Design the case of a small stepper motor that turns a nut inside a prosthetic ankle, where the rotor's air gap is only 0.1 mm. Along the motor's axis from the nut's middle, a bonded stator 39 mm in diameter lies from -12 to 14 mm, its windings standing slightly proud, and a 24 × 5 mm ball bearing from 14 to 19; a cap screws in from below by an M40 × 0.75 thread between -19.5 and -15 and has a 39.01 mm pilot. The top takes a rubber bellows with a 21.6 mm cuff from 21 to 23 mm, a torque arm on two M2.5 screws at 15.5 mm radius, 40° to each side of the front, a 3.6 mm lead sleeve 14.6 mm ahead and a 7.6 mm vent patch; the case must stay within 45 mm diameter and end by 26 mm, it bears 0.22 N m but no stance load, and 500 are made a year.

With 0.1 mm between rotor and stator, concentricity decides how this part is made. I turn stator bore, bearing seat and thread in one holding, from 6061-T6 aluminium, which is light and strong enough for 0.22 N m. The stator's seat is 39.02 mm to H6: 0.02 mm of play for the bond, and the same bore centres the cap's pilot.

The outside is 42 mm, which leaves about 1.5 mm of wall round the stator and 1 mm at the thread. A step only 1.1 mm wide meets the stator at its back iron, and a 0.5 mm recess inside it clears the windings. The bearing's seat is 0.012 mm under size, for a light press.

The top narrows to a 22 mm nose with a 22.8 mm bead, over which the bellows snaps. Beside it are the two blind M2.5 holes, a 3.3 mm hole that grips the lead's sleeve, and a 4 mm breathing hole under the patch. The case is anodised, with the fits masked.

The model, in CadQuery:

```python
"""Motor case."""

import math
import cadquery as cq

COARSE = {2: 0.4, 2.5: 0.45, 3: 0.5, 4: 0.7, 5: 0.8, 6: 1, 8: 1.25, 10: 1.5}


def polar(r, degrees):
    return r * math.cos(math.radians(degrees)), r * math.sin(math.radians(degrees))


def tan(degrees):
    return math.tan(math.radians(degrees))


SNUG = 0.012
BONDED = 0.02  # play of a seat that centres a motor's stator or magnet, and is filled with retaining compound
BEARING_D = 24
BEARING_W = 5
BEARING_AT = 14
STATOR_D = 39
STATOR_TO = 14
STATOR_SEAT, STATOR_RIM, COIL_ROOM = STATOR_D + BONDED, 1.1, 0.5  # case and cap meet the stator at its back iron only
CASE_D = 42
CASE_END = 21
CASE_MOUTH = -19.5
CASE_THREAD = 40
CASE_THREAD_END = -15
CASE_RELIEF = 1.5
NOSE_D = 22
NOSE_BORE = 19.5
NOSE_END = 24
ARM_SCREWS = [polar(15.5, 180 + a) for a in (-40, 40)]
LEAD_HOLE_X = -14.6
LEAD_BUSH = (2.2, 3.6, 4)
BREATHER_Y, BREATHER_D = 16.3, 4


def tapped_hole(d, depth, thread):
    """A blind thread down from the origin, with its core hole and the drill's point beyond it."""
    r = d / 2
    core = r - COARSE[d] / 2
    return (
        cq.Workplane("XZ")
        .polyline([(0, 1), (r, 1), (r, -thread), (core, -thread), (core, -depth), (0, -depth - core * tan(20))])
        .close()
        .revolve(360, (0, 0, 0), (0, 1, 0))
    )


def nose():
    """The beaded spigot for a bellows, from its root to its bore."""
    r = NOSE_D / 2
    return [(r, CASE_END), (r, CASE_END + 2), (r + 0.4, CASE_END + 2), (r + 0.4, NOSE_END - 0.4), (r, NOSE_END), (NOSE_BORE / 2, NOSE_END)]


r, thread, seat, floor = CASE_D / 2, CASE_THREAD / 2, (BEARING_D - SNUG) / 2, BEARING_AT + BEARING_W
bore, rim, roof, relief = STATOR_SEAT / 2, STATOR_D / 2 - STATOR_RIM, STATOR_TO + COIL_ROOM, CASE_THREAD_END + CASE_RELIEF

case = (
    cq.Workplane("XZ")
    .polyline([(thread, CASE_MOUTH), (r, CASE_MOUTH), (r, CASE_END - 0.5), (r - 0.5, CASE_END), *nose(), (NOSE_BORE / 2, floor), (seat, floor), (seat, roof + 0.3),
               (seat + 0.3, roof), (rim - COIL_ROOM, roof), (rim, STATOR_TO), (bore, STATOR_TO), (bore, relief), (thread + 0.1, relief),
               (thread + 0.1, CASE_THREAD_END), (thread, CASE_THREAD_END)])
    .close()
    .revolve(360, (0, 0, 0), (0, 1, 0))
)

for x, y in ARM_SCREWS:
    case = case.cut(tapped_hole(2.5, 5.5, thread=4.7).translate((x, y, CASE_END)))

# breather and lead hole
case = (
    case.copyWorkplane(cq.Workplane("XY", origin=(0, 0, CASE_END)))
    .pushPoints([(0, BREATHER_Y)])
    .hole(BREATHER_D)
    .copyWorkplane(cq.Workplane("XY", origin=(0, 0, CASE_END)))
    .pushPoints([(LEAD_HOLE_X, 0)])
    .hole(LEAD_BUSH[1] - 0.3)
)

result = case
```
